At each end of a stator, two layers of coil ends lie one over the other and belong to different phases. Keep them apart. Heights are from the steel stack's end, radii from the axis.

- Lower layer: six coils, centred every 60° from 0°. Their heads end flat at 21 mm and fill radii 68.5 to 76. Their sides run outward 22.5° either side of each centre.
- Upper layer: its coil sides rise 7.5° either side of those same centres, between radii 56 and 68, and turn over the lower layer from 21.8 mm. They are wound in from the bore after this part is in place.
- Paper tongues 0.25 mm thick stand at radius 68.23 to 68.48 beside those rising sides, up to 24 mm.
- The rotor, 98.84 in diameter, is later passed through the middle.

The supply is 200 V class; temperature up to 155 °C; varnished. Two a motor, 3,000 a year.

Only 0.8 mm lies between the layers, so this is a flat piece of 0.25 mm aramid paper, good for 155 °C and cut on a steel-rule die.

A narrow ring, radius 68.5 to 71.6, lies on the lower heads and reaches 3.6 mm past the upper coils. Six tabs, 30° wide, run inward from it and cover the lower coils' sides where the upper ones cross.

Between the tabs are six 30° gaps, each wide enough for two rising coil sides. They are open to the bore, so the upper coils can be laid in after the paper. Their outer edge at 68.5 also lets the paper tongues stand up, which closes the corner between the flat and the upright insulation.

The tabs end at radius 53, about 3.6 mm clear of the passing rotor. Inner corners are rounded 2 mm against tearing.

The part in build123d (millimetres):

```python
"""Phase separator. z = 0 is its face on the lower heads, 21 mm from the stack's end."""

import math
from build123d import *

SIDE = 180
SLOTS = 24
SLOT_PITCH = 360 / SLOTS
LINER_T = 0.25
HEAD_IN_R = 68.5
SEPARATOR_R, SEPARATOR_IN_R = 71.6, 53


def polar(r, angle):
    return r * math.cos(math.radians(angle)), r * math.sin(math.radians(angle))


with BuildPart() as separator:
    with BuildSketch() as flat:
        Circle(SEPARATOR_R)
        with BuildSketch(mode=Mode.PRIVATE) as windows:  # the upper coils' sides pass through these
            with PolarLocations(0, 6):
                Polygon((0, 0), polar(SIDE, -SLOT_PITCH), polar(SIDE, SLOT_PITCH), align=None)
            Circle(HEAD_IN_R, mode=Mode.INTERSECT)
        add(windows.sketch, mode=Mode.SUBTRACT)
        Circle(SEPARATOR_IN_R, mode=Mode.SUBTRACT)
        fillet([v for v in flat.vertices() if math.hypot(v.X, v.Y) < SEPARATOR_R - 1 and abs(v.Y) > 1], 2)
    extrude(amount=LINER_T)

result = separator.part
```
